On each side of an indoor robot a 150 mm drive wheel, axle 75 mm above the floor, turns between y 212.5 and 257.5 and can rise 8 mm; loose leads above it and fingers from the side must be kept off it. The guard fastens with M4 screws at x ±138 from the axle, y 248, on deck tongues whose top is at 108. It has to stay above a skirt ledge at height 72 and inside body panels at y 286, whose bottom ribs, at height 103, reach in to y 268. A hex key must still reach the wheel's screws, on a 31.5 mm circle, through a slot in the body between heights 72 and 102. The wheel then slides 3 mm outward off its pilot and drops out through an opening in the base plate. 400 a year.

Nothing loads this piece beyond a stray hand, so 1.5 mm DC01 is enough, laser-cut and bent three times: a roof and two ears from one blank.

Its upright stands at y 262, 4.5 mm outside the tyre, and starts at height 74, just over the skirt's ledge, so it also closes the body's slot in front of the wheel. The roof's underside is at 165.5. The wheel's top is at 150 and rises 8 mm, which leaves 7.5 mm. At 168 mm long and reaching in to y 211.5, the roof covers the whole tyre.

The ears lie on the deck tongues with 5.5 mm holes, to suit a welded frame. With the rocker held level, one 11 mm hole at height 91 lines up with the top of the screw circle and with the slot. Turning the wheel brings each screw to it in turn, so the guard stays on during a wheel change.

The model, in OpenSCAD:

```openscad
// Wheel guard. Stands outside the wheel on two ears and roofs it. z = 0 is its inner face, y the height above the floor.
// A key reaches the wheel's screws through its hole, by way of the body's slot, and the wheel then drops out through the opening under it.

$fn = 96;
eps = 0.01;

BODY_BOTTOM = 102;
SKIRT_HOLE = 5.5;
PLATE_T = 6;
CASTER_DECK_TOP = BODY_BOTTOM + PLATE_T;
DRIVER_HOLE = 11;
WHEEL_D = 150;
AXLE_Z = WHEEL_D / 2;
WHEEL_PCD = 31.5;
GUARD_Y = 262;
GUARD_T = 1.5;
GUARD_TOP = 167;
GUARD_BOTTOM = 74;
GUARD_ROOF = [168, 52];
GUARD_EAR = [126, 150];
GUARD_EAR_L = 24;
GUARD_SCREW = [138, 248];
SIDES = [-1, 1];

// A bend of inside radius t with its leg, from the sheet's upper edge down along -z.
// edge: the middle of the sheet's end, on the bend's outer face.
module flange(edge, width, height, t) {
    translate(edge)
        rotate([-90, 0, 90])
            linear_extrude(height = width, center = true) {
                // lap into the sheet
                translate([-eps, 0]) square([eps, t]);
                intersection() {
                    translate([0, 2 * t])
                        difference() {
                            circle(2 * t);
                            circle(t);
                        }
                    square(2 * t);
                }
                translate([t, 2 * t]) square([t, height - 2 * t]);
            }
}

// A hole through a sheet, along z.
module pierce(diameter, reach = 10) {
    cylinder(d = diameter, h = 2 * reach, center = true);
}

t = GUARD_T;
ear0 = GUARD_EAR[0];
ear1 = GUARD_EAR[1];
eaves = GUARD_TOP - 2 * t;
root = CASTER_DECK_TOP - t;
roof = GUARD_ROOF[0] / 2;
half = [
    [ear1, GUARD_BOTTOM], [ear1, root], [ear0, root], [ear0, root - 3],
    [ear0 - 5, root - 3], [ear0 - 5, root + 22], [roof, eaves - 8], [roof, eaves]
];

difference() {
    union() {
        linear_extrude(height = t)
            polygon(concat(half, [for (i = [len(half) - 1 : -1 : 0]) [-half[i][0], half[i][1]]]));
        flange([0, eaves, t], GUARD_ROOF[0], GUARD_ROOF[1], t);
        for (end = SIDES)
            flange([end * (ear0 + ear1) / 2, root, t], ear1 - ear0, GUARD_EAR_L, t);
    }
    for (end = SIDES)
        translate([end * GUARD_SCREW[0], CASTER_DECK_TOP, GUARD_SCREW[1] - GUARD_Y])
            rotate([90, 0, 0])
                pierce(SKIRT_HOLE, 3);
    translate([0, AXLE_Z + WHEEL_PCD / 2, 0])
        pierce(DRIVER_HOLE);
}
```
